Fitters lift this cover off a driverless forklift whenever a battery module is changed, and it must keep dust out the rest of the time. It sits on body walls 820 mm apart outside, runs 380 mm back from a hood to the mast, and must continue the hood's edge: upright sides, a roof 65 mm above the walls and 36 mm shoulders. Four M6 threaded tabs stand inside, 11 mm above the walls, 60 and 180 mm behind the hood; motor leads rise 21 mm above the walls near the front. The yearly number is 150, and no tool may cost over 15,000 euro.

An injection mould for an 820 mm cover would far exceed the tool limit, and a steel lid would need its rounded shoulders welded and dressed by hand. Vacuum forming ABS into a hollow tool suits 150 a year. Sheet of 3.5 mm thins to about 2.9 mm, and further at the shoulders, whose curve keeps them stiff.

The sides stand upright, in line with the hood's. A raised tool would need them to lean in by 3°, and the hood would then stand about 1.5 mm proud of the lid at the shoulders. A hollow tool lets upright sides go: ABS shrinks by about 0.5% as it cools, which draws each side some 2 mm off the tool. Only the back leans in by 3°, which helps the lid out. The shell is open below and towards the hood, so the two covers meet edge to edge. The roof starts level with the hood and falls 3° towards the mast, well clear of the motor leads.

A flat roof of thin sheet would drum and sag, so a low hump, 320 × 180 mm on top with 45° flanks, stiffens its middle. The four screw holes are 8.5 mm, drilled in a jig. They take flanged metal sleeves, so that the M6 screws tighten on metal and don't crush the plastic. The body's designer is asked to weld the four tabs upright, not leaning in by 3°, with their faces 2.9 mm inside the walls' outside, so that the lid's sides lie flat on them.

The lid stands 1 mm clear of the walls and of the hood, and open gaps there would let dust in. Soft foam tape 3 mm wide and 2 mm thick, stuck on the walls under the lid's edge, is squeezed to half and fills the gap over them. The hood's designer is asked for a rubber strip 20 mm wide and 2 mm thick, glued for half its width inside the hood's rear edge from wall to wall: it crosses the gap and laps 9 mm under the lid.

CAD program (FreeCAD, mm):

```python
"""Battery lid, placed as on the truck: z is the height above the ground, and y runs from the hood towards the mast, with 0 at the middle of the mast's rails.

The walls' top is at z = 800 and the hood's edge at y = -560.
"""

import FreeCAD as App
import Part
from FreeCAD import Vector
from math import radians, tan

SIDES = (1, -1)


def slant(run, angle):
    return run * tan(radians(angle))


BODY_HALF = 410
HOOD_BACK = -560
BODY_BACK = -180
WALL_TOP = 800
BODY_TOP = 865
HUMP_TOP = 872
HUMP_HALF = 160
DRAFT = 3
CROWN_R = 36
SEAM = 1  # over the walls, filled by foam tape of 2
SLEEVE_D = 8
LID_WALL = 2.9
LID_SCREWS = [(y, WALL_TOP + 11) for y in (-500, -380)]


def rect(x0, x1, y0, y1, r, z):
    """A wire with rounded corners, level at z."""
    corners = [(x1 - r, y1 - r, 0), (x0 + r, y1 - r, 90), (x0 + r, y0 + r, 180), (x1 - r, y0 + r, 270)]
    arcs = [Part.makeCircle(r, Vector(x, y, z), Vector(0, 0, 1), a, a + 90) for x, y, a in corners]
    edges = []
    for arc, following in zip(arcs, arcs[1:] + arcs[:1]):
        start = arc.valueAt(arc.LastParameter)
        end = following.valueAt(following.FirstParameter)
        edges += [arc, Part.makeLine(start, end)]
    return Part.Wire(edges)


def lid_form(wall, front, foot):
    """The battery lid's outer body or, with a wall, the room inside it."""
    middle = (HOOD_BACK + BODY_BACK) / 2
    half = BODY_HALF - wall
    back = BODY_BACK - wall  # at WALL_TOP
    top = BODY_TOP - wall  # at HOOD_BACK

    # the sides stand upright, like the hood's; only the back leans in
    rise = (top - WALL_TOP - slant(back - HOOD_BACK, DRAFT)) / (1 - slant(1, DRAFT) ** 2)
    profile = [
        Vector(-half, front, foot),
        Vector(-half, back - slant(foot - WALL_TOP, DRAFT), foot),
        Vector(-half, back - slant(rise, DRAFT), WALL_TOP + rise),
        Vector(-half, front, top - slant(front - HOOD_BACK, DRAFT)),
    ]
    form = Part.Face(Part.makePolygon(profile + profile[:1])).extrude(Vector(2 * half, 0, 0))
    crown = [e for e in form.Edges if e.CenterOfMass.z > foot + 1 and e.CenterOfMass.y > front + 1]
    form = form.makeFillet(CROWN_R - wall, crown)

    # the hump over the battery bay
    shrink = slant(wall, 22.5)
    sections = []
    for drop in (0, 26):
        grow = drop - shrink
        sections.append(rect(-HUMP_HALF - grow, HUMP_HALF + grow, middle - 90 - grow, middle + 90 + grow, 30 + grow, HUMP_TOP - wall - drop))
    hump = Part.makeLoft(sections, True, True)
    return form.fuse(hump).removeSplitter()


lid = lid_form(0, HOOD_BACK, WALL_TOP + SEAM)
lid = lid.cut(lid_form(LID_WALL, HOOD_BACK - 5, WALL_TOP - 5))
for s in SIDES:
    for y, z in LID_SCREWS:
        lid = lid.cut(Part.makeCylinder((SLEEVE_D + 0.5) / 2, 6, Vector(s * (BODY_HALF + 1), y, z), Vector(-s, 0, 0)))

result = lid.removeSplitter()
Part.show(result)
```
